- Roof and side guards of a mower's cutting chamber; also the base for its engine.
- Datum: crankshaft axis at the deck's top face; y rearward.
- Cutter: 550 mm circle, edges 70 mm below the datum. Side guards must reach at least 3 mm lower.
- Frame plates at x ±297, with M8 bolt heads that stand 8 mm inward beside the raised deck; the deck can shift 3 mm sideways.
- A riser on top carries the engine: three M8 bolts on a 203 mm circle at 90°, 210° and 330°, tightened from below.
- Belt, fitted from below: pulley rims 107 mm at the datum and 78 mm at 195 mm, 32°. The alternator slides along that line, from 175 to 207 mm; its M8 bolts lie 66 mm to each side.
- Belt cover below: M6 at x -100, 60, 220 and y -80, 172.
- M8 flap rods, 586 mm long, across at y ±320, z -16.
- Stones, wet grass. 300 a year.

One laser-cut sheet of 3.04 mm S235, folded down on four sides, makes roof and guards together.

The side skirts are 75 mm deep and end 5 mm below the cut. The deck is 568 mm wide outside. That leaves 6 mm between cutter and skirt, and 10 mm to the frame plates when it has shifted. The plates' bolt heads take 8 mm of that, and the flap rods' ends 9 mm, so only 2 mm and 1 mm stay free: the deck must not grow wider.

It is 672 mm long, so the flap rods sit 45 mm outside the cutter circle. Front and rear lips are only 26 mm deep, because hanging flaps close the rest.

The belt opening follows both pulleys with 16 mm round their rims, enough for a 13 mm belt. It joins a slot that gives a socket access to the alternator bolts throughout their travel. Three 26 mm holes do the same for the engine bolts.

The part in OpenSCAD (millimetres):

```openscad
// Deck. The crankshaft passes through the origin, in the deck's top face.

$fn = 96;
eps = 0.01;

SHEET = 3.04;
BEND_R = 3.2;  // inside radius of an air bend
CLEAR_8 = 9;  // bolt hole
WELD_NUT_6 = 8;  // DIN 929: pilot
SIDES = [1, -1];  // left, right
DECK_W = 568;
DECK_L = 672;
DECK_H = 75;
DECK_LIP = 26;
BELT_GAP = 16;  // a belt passes between the deck and the pulleys' rims
SOCKET_HOLE = 26;
BELT_COVER_XS = [-115, 235];  // about the crankshaft
BELT_COVER_YS = [-95, 187];
BELT_COVER_EDGE = 15;
ENGINE_PCD = 203;
ENGINE_FEET = [90, 210, 330];
BELT_OVER = 3.3;
BELT_CENTRES = 195.2;
BELT_ANGLE = 32;
ENGINE_PULLEY = 100;
ALTERNATOR_PULLEY = 71;
ALTERNATOR_EAR = 66;
BELT_SLACK = 20;  // the alternator slides in to take a belt, and out to tighten it
BELT_TAKE_UP = 12;
FLAP_IN = 16;

function polar(r, angle) = [r * cos(angle), r * sin(angle)];

ALTERNATOR_AT = polar(BELT_CENTRES, BELT_ANGLE);
ENGINE_BOLTS = [for (a = ENGINE_FEET) polar(ENGINE_PCD / 2, a)];
BELT_COVER_BOLTS = [
    for (x = [BELT_COVER_XS[0] + BELT_COVER_EDGE,
              (BELT_COVER_XS[0] + BELT_COVER_XS[1]) / 2,
              BELT_COVER_XS[1] - BELT_COVER_EDGE])
        for (y = [BELT_COVER_YS[1] - BELT_COVER_EDGE, BELT_COVER_YS[0] + BELT_COVER_EDGE])
            [x, y]
];
ALTERNATOR_SLIDE = BELT_CENTRES + (BELT_TAKE_UP - BELT_SLACK) / 2;  // the middle of its travel

w = DECK_W / 2;
l = DECK_L / 2;
inset = BEND_R + SHEET + 1.5;

// A block below the x axis, with round upper corners.
module round_top(half, drop, r) {
    hull() {
        for (s = SIDES)
            translate([s * (half - r), -r])
                circle(r);
        translate([-half, -drop])
            square([2 * half, drop - r]);
    }
}

// Section of folded sheet: a flat top with a flange down each side.
module folded(half, drop) {
    difference() {
        round_top(half, drop, BEND_R + SHEET);
        translate([0, -SHEET])
            round_top(half - SHEET, drop - SHEET + eps, BEND_R);
    }
}

// Drills down through the top.
module holes(points, d) {
    for (p = points)
        translate([p[0], p[1], -SHEET - 1])
            cylinder(d = d, h = SHEET + 2);
}

module side_flanges() {
    difference() {
        rotate([90, 0, 0])
            linear_extrude(2 * (l - inset), center = true)
                folded(w, DECK_H);
        // chamfers on the flanges' lower corners
        for (s = SIDES)
            translate([0, s * (l - inset), -DECK_H])
                rotate([0, 90, 0])
                    cylinder(r = 4, h = DECK_W + 2, center = true, $fn = 4);
    }
}

module end_lips() {
    rotate([90, 0, 90])
        linear_extrude(2 * (w - inset), center = true)
            folded(l, DECK_LIP);
}

// The belt goes on from below, and a socket reaches the alternator's bolts.
module belt_opening() {
    hull() {
        circle(ENGINE_PULLEY / 2 + BELT_OVER + BELT_GAP, $fn = 192);
        translate(ALTERNATOR_AT)
            circle(ALTERNATOR_PULLEY / 2 + BELT_OVER + BELT_GAP, $fn = 192);
    }
    rotate(BELT_ANGLE)
        translate([ALTERNATOR_SLIDE, 0])
            offset(r = SOCKET_HOLE / 2)
                square([BELT_SLACK + BELT_TAKE_UP, 2 * ALTERNATOR_EAR], center = true);
}

difference() {
    union() {
        side_flanges();
        end_lips();
    }
    translate([0, 0, -SHEET - 1])
        linear_extrude(SHEET + 2)
            belt_opening();
    holes(ENGINE_BOLTS, SOCKET_HOLE);
    holes(BELT_COVER_BOLTS, WELD_NUT_6);
    // flap rods, front and rear
    for (s = SIDES)
        translate([0, -s * (l - FLAP_IN), -FLAP_IN])
            rotate([0, 90, 0])
                cylinder(d = CLEAR_8, h = DECK_W + 2, center = true);
}
```
